In a pool robot's pump, water rises from an impeller and must leave by one of two opposite ducts. Your part chooses which. It turns half a turn at each restart with no motor of its own: the swirl behind the impeller has to drive it. The impeller takes 70 mN m at full speed, so less than that is to be had. Each restart begins with 2 s at a third of that speed, where the torque is a ninth: under 8 mN m. The flow must not stop half way round.

Heights are from the pool floor, radii from the pump's axis, in mm. The impeller has radius 29.5, between 67 and 75. The chamber above has radius 41 at height 91, 40.4 at its ceiling at 123, and a duct on each side, 64 wide at its foot and 37 at its top. Its floor has a hole of radius 34. In its middle hangs the motor's well, of radius 21, which ends at height 87, with two screw heads under it down to 85.3. From the well a fixed journal of radius 8.5 comes down to height 77.5. Two ribs beside the journal, with their undersides at 83.9, keep your part from rising. A guard joins your part at height 60, turns with it and carries the lower pivot and the stops that end each half turn.

It is under water all the time. 100,000 a year.

With so little torque to spend, friction decides the design. The part runs only on a small ring round the journal, with 0.12 mm of radial play, and on the guard's pivot. Centred, the drum runs about 0.6 mm or more off the chamber's wall and 0.8 mm under its ceiling. If the water lifts it, the ribs stop its ring after 0.5 mm, 0.3 mm short of the ceiling. Some leakage past it is the price. I expect about 10 mN m of friction at full speed, to be tested.

Twelve straight vanes between ring and throat stand 2.5 mm above the impeller. They take the swirl out of the water and turn the drum with some 50 mN m at full speed. In the slow start they give a ninth of that, 5.6 mN m. Most of the friction comes from the water's side push on the drum and falls to a ninth too, about 1.1 mN m; the weight under water, some 0.2 N, adds little. So the drum should turn in the slow start, but the friction has to be tested at that speed as well: if the drum sticks, it turns only at full speed and meets its stop much harder.

The port spans 170 degrees. At rest the remaining wall covers the other duct; half way round, the port opens a part of both. The throat's bore is 62 mm, 1.5 mm clear of the impeller. Its foot has a keyway, and three grooves run up the bore from a little higher, so the guard snaps in and cannot slip round.

Acetal slides well in water. It is injection moulded and parted at the drum's foot.

CAD program (build123d, mm):

```python
"""Diverter. A drum with one port, which faces +y. Its vanes take the swirl out of the water, some 50 N mm at full speed, which turns it against 10 N mm of friction:
it runs with its ring on the fixed journal and with the guard's pivot in a bearing below, and touches neither the chamber's wall nor its ceiling or floor."""

import math
from build123d import *

MID = 2.5
THIN = 2
DRAFT = 1
SLOPE, PIN_SLOPE = math.tan(math.radians(DRAFT)), math.tan(math.radians(0.6))
SHUT_OFF = math.tan(math.radians(4))  # the lean of faces along which a mould's halves shut on each other
MOTOR_Z = 90
NOSE_R = 8.5
DUCT_Z = 91
DUCT_TOP_Z = 123
CHAMBER_R, DRUM_PLAY, PORT_ANGLE = 41, 0.6, 170  # half way round, the port feeds both ducts
THROAT_R, THROAT_Z, THROAT_T, HOOK_Z = 31, 60, 2.3, 65.3
VANES, VANE_T, VANE_Z, RING_Z, RING_FLOAT, SILL_Z = 12, 1.6, 77.5, 83.4, 0.5, DUCT_Z + 0.8
GUARD_HOOKS = (70, 190, 310)
HOOK_W = 7


def rectangle(width, length, radius=0, x=0, y=0):
    return [(x + u * width / 2, y + v * length / 2, radius) for u, v in ((-1, -1), (1, -1), (1, 1), (-1, 1))]


def outline(corners, grow=0.0):
    """The wire round corners (x, y and perhaps a radius), which run anticlockwise, moved outward by grow."""
    points, ends, edges = [Vector(*c[:2]) for c in corners], [], []
    for k, p in enumerate(points):
        a, b = (p - points[k - 1]).normalized(), (points[(k + 1) % len(points)] - p).normalized()
        p = p + Vector(a.Y + b.Y, -a.X - b.X) * (grow / (1 + a.dot(b)))
        if len(corners[k]) < 3 or not corners[k][2]:
            ends.append((p, p))
            continue
        radius, half = max(corners[k][2] + math.copysign(1, a.cross(b).Z) * grow, 0.5), math.acos(a.dot(b)) / 2
        ends.append((p - a * (radius * math.tan(half)), p + b * (radius * math.tan(half))))
        edges.append(Edge.make_three_point_arc(ends[-1][0], p + (b - a).normalized() * (radius / math.cos(half) - radius), ends[-1][1]))
    return Wire([Edge.make_line(ends[k - 1][1], ends[k][0]) for k in range(len(ends))] + edges)


def prism(corners, root, tip, grow=0.0, slope=SLOPE, plane=Plane.XY):
    """A drafted block over an outline, from root to tip along the plane's normal; it narrows toward the tip."""
    return Solid.make_loft([plane.offset(root) * outline(corners, grow), plane.offset(tip) * outline(corners, grow - slope * abs(tip - root))], ruled=True)


def along_y(corners, root, tip, grow=0.0, slope=SLOPE):
    return prism(corners, -root, -tip, grow, slope, Plane.XZ)


def along_x(corners, root, tip, grow=0.0, slope=SLOPE):
    return prism(corners, root, tip, grow, slope, Plane.YZ)


def rod(start, end, d, slope=0.0):
    """A cylinder, or with a slope a cone that is d across at its end and thicker at its start."""
    way = Vector(end) - Vector(start)
    plane = Plane(start, z_dir=way)
    return Solid.make_cone(d / 2 + slope * way.length, d / 2, way.length, plane) if slope else Solid.make_cylinder(d / 2, way.length, plane)


def section(points, plane=Plane.XZ):
    with BuildSketch(plane) as sketch:
        Polygon(*points, align=None)
    return sketch.sketch


def polar(radius, angle):
    return radius * math.cos(math.radians(angle)), radius * math.sin(math.radians(angle))


def nose_r(z):
    """The outside of the fixed journal, on which the diverter turns; it tapers for draft."""
    return NOSE_R + PIN_SLOPE * (z - VANE_Z)


def neck_r(z):
    """The outside of the diverter's throat."""
    return THROAT_R + THROAT_T + PIN_SLOPE * (z - THROAT_Z)


def guard_keyway():
    return along_x([(-1.9, THROAT_Z - 1), (1.9, THROAT_Z - 1), (1.8, THROAT_Z + 2.5), (-1.8, THROAT_Z + 2.5)], THROAT_R - 1, THROAT_R + 5, slope=0)


def hook_grooves():
    """Up the inside of the throat, with leaning sides; the guard's hooks catch on their floors."""
    groove = prism(rectangle(8, HOOK_W + 0.6, 0, THROAT_R + 2), HOOK_Z, DUCT_Z + 3, slope=-SHUT_OFF) & rod((0, 0, DUCT_Z + 4), (0, 0, HOOK_Z - 1), 2 * THROAT_R + 1.9, PIN_SLOPE)
    return [groove.rotate(Axis.Z, angle) for angle in GUARD_HOOKS]


top, drum, sill, ring = DUCT_TOP_Z - RING_FLOAT - 0.3, CHAMBER_R - DRUM_PLAY, SILL_Z + MID, NOSE_R + 0.12
with BuildPart() as diverter:
    revolve(section([(THROAT_R + 0.7, THROAT_Z), (neck_r(THROAT_Z) - 0.5, THROAT_Z), (neck_r(THROAT_Z + 1), THROAT_Z + 1), (neck_r(SILL_Z), SILL_Z), (drum, SILL_Z),
                     (drum - 1, top), (drum - 2.6, top), (drum - 2.9, sill), (THROAT_R + 1.6, sill), (THROAT_R + 0.2, sill - 1.4), (THROAT_R, VANE_Z), (THROAT_R + 0.17, THROAT_Z + 1.2)]))
    port = [(0, 0), polar(70, 90 - PORT_ANGLE / 2), (0, 100), polar(70, 90 + PORT_ANGLE / 2)]
    add(prism(port, sill, top + 1, slope=-SLOPE), mode=Mode.SUBTRACT)
    with Locations(*(Rot(0, 0, angle) for angle in (-30, 210))):
        add(prism(rectangle(6, THIN, 0, drum - 5), SILL_Z + 1, top - 4, slope=PIN_SLOPE))
    revolve(section([(ring, VANE_Z), (ring + THIN + 0.2, VANE_Z), (ring + THIN + 0.1, RING_Z), (ring + 0.4, RING_Z), (nose_r(RING_Z) + 0.12, RING_Z - 0.3)]))
    vane = along_y([(ring + 1, VANE_Z), (THROAT_R + 1, VANE_Z), (THROAT_R + 1, DUCT_Z), (24, DUCT_Z), (22.5, MOTOR_Z - 4.5), (ring + 1, RING_Z - 0.6)], -2, 2, slope=0)
    with PolarLocations(0, VANES, GUARD_HOOKS[0] + 180 / VANES):
        add(vane & prism(rectangle(80, VANE_T), VANE_Z, DUCT_Z + 1, 0.1, PIN_SLOPE))
    add([guard_keyway(), *hook_grooves()], mode=Mode.SUBTRACT)

result = diverter.part
```
